An oval plastic cap closes the service window in the robot's shoulder casting. It snaps in, and we need a seal under it against dust and wiping water, IP54.

From the window's centre: the window is 135 x 127.8 mm, the cap's edge 151 x 143 mm. The cap bears with a flat land 3 mm wide along its edge, which comes to rest 1.4 mm above the machined seat. Inside that land its underside is hollow. A skirt on the cap passes down close to the window's edge and must not rub on the seal. It carries two snap barbs, at the ends of the window's short axis, 129 mm over their tips. For opening, a blade goes 2 mm under the cap's edge and must not cut the seal.

The cap is opened now and then for service, and the seal should stay in place meanwhile. Only the snap's force is there to squeeze it. We need 500 a year.

A snapped-in cap presses lightly, so the seal has to be soft: closed-cell EPDM foam, which takes up no water. It is die cut from 2 mm sheet as a flat oval ring. The cap stops at 1.4 mm, so the foam is squeezed by 30%.

The outside is 147 x 139 mm, 2 mm inside the cap's edge all round, which keeps it clear of the blade. The inside is 137 x 129.8 mm, 1 mm outside the window. The skirt's plain wall would pass with only 0.3 mm there, but its barbs would not: at 129 mm over their tips they would drag across 0.3 mm of foam on each side whenever the cap goes in or comes out. The full 1 mm clears the barbs by 0.4 mm. The ring is 4.6 mm wide at its narrowest, still enough to handle and to stick down. An adhesive back holds it on the casting while the cap is off.

The price of the blade's room is a narrow seal line: only about 1 mm of the cap's 3 mm land presses on the foam. Whether that holds IP54 is to be tested.

CAD program (CadQuery, mm):

```python
"""Shoulder cap gasket."""

import cadquery as cq


class Sizes:
    def __init__(self, a, b, dome):
        self.a, self.b, self.dome = a, b, dome


SHOULDER_CAP = Sizes(a=75.5, b=71.5, dome=40)
CAP_INSET = 8
CAP_SEAM = 0.3
GASKET_T = 2
GASKET_INSET = 2


def window(cap):
    return cap.a - CAP_INSET, (cap.a - CAP_INSET) * cap.b / cap.a


def gasket_ovals(cap):
    inset = GASKET_INSET if cap.dome else CAP_SEAM
    return (cap.a - inset, cap.b - inset), [v + 1 for v in window(cap)]  # the cap's barbs pass inside it


def make_cap_gasket(cap):
    outer, inner = gasket_ovals(cap)
    return cq.Workplane("XY").ellipse(*outer).ellipse(*inner).extrude(GASKET_T)


result = make_cap_gasket(SHOULDER_CAP)
```
